A pendant holder hangs on a cabinet door. This part stops its lower end from swinging in against the door.

- Datum: the knee, where the holder leaves the door's face.
- From there a sheet of 3 mm steel, 170 mm wide and 262 mm long, slopes down and outward at 20° to the door, after a bend of 3 mm inside radius. A shelf at its end, square to the slope and 68 mm deep, carries the pendant.
- One part goes behind each side edge of the slope.
- Load: the 1.3 kg pendant, and 200 N when someone leans on the shelf.
- The door is 1.5 mm sheet, so the force on it must be spread.
- It is in sight, beside the operator's hands.
- 60 a year.

Without a prop, the lean puts 200 × sin 20° = 68 N across the end of the slope. A strip of 170 × 3 mm would then bend by 68 × 262³ / (3 × 210,000 × 383) = 5 mm. The lean acts in the middle of the shelf, 35 mm out from the strip, and this moment of 200 × cos 20° × 35 = 6,600 N mm adds 6,600 × 262² / (2 × 210,000 × 383) = 3 mm. That makes 8 mm. A flat web in the angle between slope and door stops that.

I cut it by laser from 3 mm S235, the same thickness as the holder, so that it can be welded on. It needs no bend. One edge follows the slope from 20 to 240 mm below the knee. The other lies on the door over 116 mm and spreads the force on the thin sheet. Below that the web leaves the door and narrows to 12 mm at its tip, which keeps it slim from the side. It starts 20 mm below the knee to stay clear of the bend.

A hand that reaches behind the slope meets the free corner at the tip. Left sharp, it could cut, so it has a radius of 5 mm. The laser leaves sharp edges too: I have the free ones broken by 0.5 mm after cutting, before the web is welded on. The model doesn't show this break.

The part in CadQuery (millimetres):

```python
"""Holder cheek."""

import math
import cadquery as cq


def polar(r, angle):
    return r * math.cos(math.radians(angle)), r * math.sin(math.radians(angle))


HOLDER_T = 3
HOLDER_LEAN = 20


def make_holder_cheek():
    """Props the slope off the door. x = 0 is the door's face and x points into the cabinet, so the web lies at negative x; y is up from the holder's knee.
    The free edges are broken by 0.5 after cutting, which isn't drawn."""
    slope = lambda run: polar(run, 270 - HOLDER_LEAN)
    start = 2 * HOLDER_T * math.tan(math.radians(HOLDER_LEAN / 2))
    return (
        cq.Workplane("XY", origin=(0, -start, 0))
        .polyline([(0, slope(20)[1]), slope(20), slope(240), (slope(240)[0] + 12, slope(240)[1]), (0, -135)])
        .close()
        .extrude(HOLDER_T)
        .edges("|Z").edges("<Y").edges(">X")
        .fillet(5)
    )


result = make_holder_cheek()
```
